- Trim that makes the outer side of a toy robot's boot look like a pivot; nothing turns there.
- Sits in a round dish in the boot: 23 mm across at its floor, 24.2 mm at its mouth, 1.5 mm deep.
- Should read as a machined hub from a metre away, in a colour other than the boot's.
- Gets scraped along skirting boards and must not be picked out by small fingers.
- Two per robot, 200,000 a year.

A plain disc would look like a plug, so the face has a rim, a middle button and a sunk ring between them with 12 radial ribs. The ribs are 0.6 mm thick and stop 0.15 mm below the rim, so the rim and button take the scrapes.

The disc is 22.8 mm across, 0.1 mm clear all round at the dish's floor, and is cemented in. At 1.8 mm thick it stands only 0.3 mm proud, which leaves little for a fingernail. Injection-moulded ABS cements well to a moulded boot and carries its colour right through. The gate is on the edge, down in the dish, where its mark is hidden. All the relief faces one way, so the tool simply opens and shuts.

CAD program (FreeCAD, mm):

```python
"""Ankle disc."""

import math
import FreeCAD as App
import Part
from FreeCAD import Vector

GLUE_GAP = 0.1
ANKLE_DISH = 11.5
DISC_RIBS = 12


def slope(degrees):
    return math.tan(math.radians(degrees))


def blade(a, b, thick, tip, root):
    """A rib along x from a to b, of that thickness at its tip."""
    wires = []
    for z, by in ((root, abs(tip - root) * slope(0.6)), (tip, 0)):
        x1, x2, y = a - by, b + by, thick / 2 + by
        wires.append(Part.makePolygon([Vector(x1, -y, z), Vector(x2, -y, z), Vector(x2, y, z), Vector(x1, y, z), Vector(x1, -y, z)]))
    return Part.makeLoft(wires, True, True)


r = ANKLE_DISH - GLUE_GAP

profile = [(0, 0), (r, 0), (r - 0.1, 1.8), (r * 0.72, 1.8), (r * 0.66, 1.2), (r * 0.46, 1.2), (r * 0.4, 1.8), (0, 1.8), (0, 0)]
face = Part.Face(Part.makePolygon([Vector(x, 0, z) for x, z in profile]))
disc = face.revolve(Vector(0, 0, 0), Vector(0, 0, 1), 360)

# Round the upper outer rim
rim = [e for e in disc.Edges if abs(e.Length - 2 * math.pi * (r - 0.1)) < 0.01]
disc = disc.makeFillet(0.5, rim)

# Turn the seam clear of the ribs
disc = disc.rotated(Vector(0, 0, 0), Vector(0, 0, 1), 37)

rib = blade(r * 0.42, r * 0.72, 0.6, 1.65, 1)
ribs = [rib.rotated(Vector(0, 0, 0), Vector(0, 0, 1), a) for a in range(0, 360, 360 // DISC_RIBS)]

result = disc.multiFuse(ribs).removeSplitter()
Part.show(result)
```
